A post on each of a rover's side frames runs up through a slot in the body's floor and stops the frame's swing. This part joins the post to a level tube on the frame. Datum: the tube's axis, at the post's centre line.

- Tube: 19 mm outside, 3 mm wall, with a 5.1 mm vertical hole at the datum. It runs on 32 mm past the datum.
- Post: 25 mm round plastic, square end, M5 thread on its axis. It stands upright with its foot 15 mm above the datum.
- One M5 x 45 screw from below holds everything.
- Worst load: 270 N on the post, square to the tube, 134 mm above the datum, where the tilted post meets the slot's end.
- Indoor use; replaced with a hex key; 20 a year.

The post tries to roll round the tube with 270 N x 134 mm = 36 N m. The single M5 screw passes through block, tube and post, so it resists that roll in shear at the tube's two walls, about 1.9 kN each. The block has to support the screw close to the tube and give the post a flat foot.

A 30 mm cube of 6061 does both. Its top is wider than the 25 mm post, so the post's whole end bears. The 19.15 mm bore slides over the tube with a small lead-in, and leaves 5.4 mm of metal above and below. That spreads the screw's side load to roughly 70 MPa.

It is milled from the block with 2 mm corners, and the 5.1 mm cross hole is drilled in a jig so that it meets the tube's hole. No clamp slit or second screw is needed.

CAD program (CadQuery, mm):

```python
"""Post block.

Z runs along the tube from one end face of the block, so the brief's datum is at (0, 0, 15); the post stands on the +Y face."""

import cadquery as cq

LEAD = 0.4  # lead-in chamfer
STUB_BORE = 19.15
POST_BLOCK = 30

block = (
    cq.Workplane("XY")
    .box(POST_BLOCK, POST_BLOCK, POST_BLOCK, centered=(True, True, False))
    .edges("|Z")
    .fillet(2)
    .faces(">Z")
    .workplane(centerOption="CenterOfMass")
    .cskHole(STUB_BORE, STUB_BORE + 2 * LEAD, 90)
    .faces("<Y")
    .workplane(centerOption="CenterOfMass")
    .hole(5.1)
)

result = block
```
